Design the deck that closes a cabinet under a robot arm. In mm, from the middle of the cabinet; y points to the arm's end.
- Frame: tubes 40 wide, tops level, centred on x ±200 and on y -245, -85 and 245. M4 threads at x ±155 on the three cross tubes.
- Arm foot: 151 across at (0, 105), on its own plate, level with the tubes. It must not touch the deck.
- Hose port neck: 44 across at (156, 150).
- Sensor holders: M5 screws at (±210, -172) and (±210, -146), leads at (±210, -197) and (±210, -121).
- Rail: M4 screws at (±120, 279).
- Doors: faces at x ±254, tops 42 below the tubes' tops. End panels: rims at y ±303, tops 46 below; further down they bulge out to y ±323.
- Corner caps take over beyond x ±205 at the ends and y ±165 at the sides. On top they leave room for the deck's flat corners, out to x ±224.9 and y ±230.4.
- Load: 100 N, through spacers on the cross tubes.
- 60 a year, wiped daily.

The loads come down right above the tubes, so the deck only has to span between them, and 2 mm of 5052 sheet does that. One laser-cut blank with six bends gives a surface without seams to wipe.

Along each side, one bend leads down to x 254, flush with the doors. The sheet's outer edge ends 3 mm above them, and its inner edge 1.9 mm. Across each end there are two. The sheet slopes out to y 331 (its outer faces would meet at 336, but the bend is round), over the bulge of the end panel, and a lip turns back under it to y 301, 1 mm above the panel's top. That closes both ends without a screw.

The corners are notched out of the blank, because slopes in two directions can't be folded into each other there, and the caps cover them. The hole for the arm's foot is 153 mm, which keeps the sheet 1 mm clear all round, so the foot doesn't rub on it.

The model, in build123d:

```python
"""Top cover. x and y run from the middle of the cabinet, z from the ground; the tubes' tops are at z 870."""

import math
from collections import namedtuple
from build123d import *

ARM_Y = 105
FOOT_R = 75.5
LEAD_HOLE = 5
POST_AT = (200, 245)
WALL_X = 254
WALL_Y = 303
CAP_SEAM = 165
BROW_X = 205
TOP_Z = 872
TOP_T = 2
TOP_X = 228
TOP_Y = 291
TOP_NOTCH = 230
BROW = (336, 825)
EAVES = 831
HOSE_PORT, REAR_RAIL = (156, 150), (166, 268, 286, 12)
SPACER_X = 155
SPACER_Y = (-245, -85)
SENSOR_Y = -159
SENSOR_PITCH = 38
SENSOR_BOLT = (210, 13)
PITCH = {1.6: 0.35, 2.5: 0.45, 3: 0.5, 4: 0.7, 5: 0.8, 6: 1, 8: 1.25, 10: 1.5}
TAP_DRILL = {1.6: 1.25, 2.5: 2.05, 3: 2.5, 4: 3.3, 5: 4.2, 6: 5, 8: 6.8, 10: 8.5}
UP = (0, 0, 1)
RIGHT = (1, 0, 0)
BACK = (0, 1, 0)
CUT = Mode.SUBTRACT
Drilling = namedtuple("Drilling", "at along d depth blind tap tap_depth sink bore seat ream pitch", defaults=(False, 0, 0, 0, 0, 0, False, 0))


def tapped(m, at, along, depth, blind=False):
    return Drilling(at, along, TAP_DRILL[m], depth + (3 * PITCH[m] if blind else 0), blind, m, depth)


def outline(points, plane=Plane.XY):
    """A sketch through corners (u, v) or (u, v, radius)."""
    spots = [Vector(*p[:2]) for p in points]
    runs = []
    for k, p in enumerate(points):
        here, r = spots[k], p[2] if len(p) > 2 else 0
        back, on = (spots[k - 1] - here).normalized(), (spots[(k + 1) % len(spots)] - here).normalized()
        half = math.radians(back.get_angle(on)) / 2
        runs.append([here + back * (r / math.tan(half)), here + (back + on).normalized() * (r / math.sin(half) - r), here + on * (r / math.tan(half))] if r else [here])
    with BuildSketch(plane) as sketch:
        with BuildLine():
            for run, following in zip(runs, runs[1:] + runs[:1]):
                if len(run) == 3:
                    ThreePointArc(*run)
                if (following[0] - run[-1]).length > 1e-6:
                    Line(run[-1], following[0])
        make_face()
    return sketch.sketch


def oblong(u0, u1, v0, v1, r=0):
    return [(u0, v0, r), (u1, v0, r), (u1, v1, r), (u0, v1, r)]


def across(axis, at):
    """The sketch plane square to an axis: (y, z) across X, (x, z) across Y, (x, y) across Z."""
    return {"X": Plane.YZ.offset(at), "Y": Plane.XZ.offset(-at), "Z": Plane.XY.offset(at)}[axis]


def prism(points, start, end, axis="Z", mode=Mode.ADD):
    extrude(outline(points, across(axis, start)), amount=end - start, dir={"X": RIGHT, "Y": BACK, "Z": UP}[axis], mode=mode)


def block(x0, x1, y0, y1, z0, z1, r=0, mode=Mode.ADD):
    prism(oblong(x0, x1, y0, y1, r), z0, z1, mode=mode)


def rod(d, at, start, end, axis="Z", mode=Mode.ADD):
    with BuildSketch(across(axis, start)) as disc:
        with Locations(at):
            Circle(d / 2)
    extrude(disc.sketch, amount=end - start, dir={"X": RIGHT, "Y": BACK, "Z": UP}[axis], mode=mode)


def shifted(path, by):
    """An open line moved to its left."""
    ways = [(Vector(*b[:2]) - Vector(*a[:2])).normalized() for a, b in zip(path, path[1:])]
    lefts = [Vector(-w.Y, w.X) for w in ways]
    moves = [(a + b) / (1 + a.dot(b)) for a, b in zip(lefts[:1] + lefts, lefts + lefts[-1:])]
    return [(p[0] + by * m.X, p[1] + by * m.Y) for p, m in zip(path, moves)]


def bent(path, t, r):
    """The section of a sheet whose outside follows a line that only turns left."""
    inner = shifted(path, t)
    return [path[0], *((*p, r + t) for p in path[1:-1]), path[-1], inner[-1], *((*p, r) for p in inner[-2:0:-1]), inner[0]]


FRAME_TOP_Z = TOP_Z - TOP_T


def top_cover_paths():
    brow = [(WALL_Y - 2, BROW[1]), BROW, (TOP_Y, TOP_Z)]
    eaves = [(WALL_X, EAVES), (TOP_X, TOP_Z)]
    return [half + [(-u, z) for u, z in half[::-1]] for half in (brow, eaves)]


def top_cover_openings():
    sensors = [(d, (s * SENSOR_BOLT[0], SENSOR_Y + k * y)) for s in (-1, 1) for k in (-1, 1) for d, y in ((6, SENSOR_BOLT[1]), (LEAD_HOLE, SENSOR_PITCH))]
    return [(2 * FOOT_R + 2, (0, ARM_Y)), (44.2, HOSE_PORT), *sensors, *((5, (s * SPACER_X, y)) for s in (-1, 1) for y in (*SPACER_Y, POST_AT[1])), *((4.5, h.at[:2]) for h in rear_rail_holes())]


def rear_rail_holes():
    return [tapped(4, (x, sum(REAR_RAIL[1:3]) / 2 + 2, TOP_Z), UP, 7, True) for x in (-120, 120)]


brow, eaves = top_cover_paths()
with BuildPart() as part:
    prism(bent(brow, TOP_T, 2), -BROW_X, BROW_X, "X")
    prism(bent(eaves, TOP_T, 2), -CAP_SEAM, CAP_SEAM, "Y")
    block(3.5 - TOP_X, TOP_X - 3.5, -TOP_NOTCH, TOP_NOTCH, FRAME_TOP_Z, TOP_Z)
    for d, at in top_cover_openings():
        rod(d, at, FRAME_TOP_Z, TOP_Z, mode=CUT)

result = part.part
```
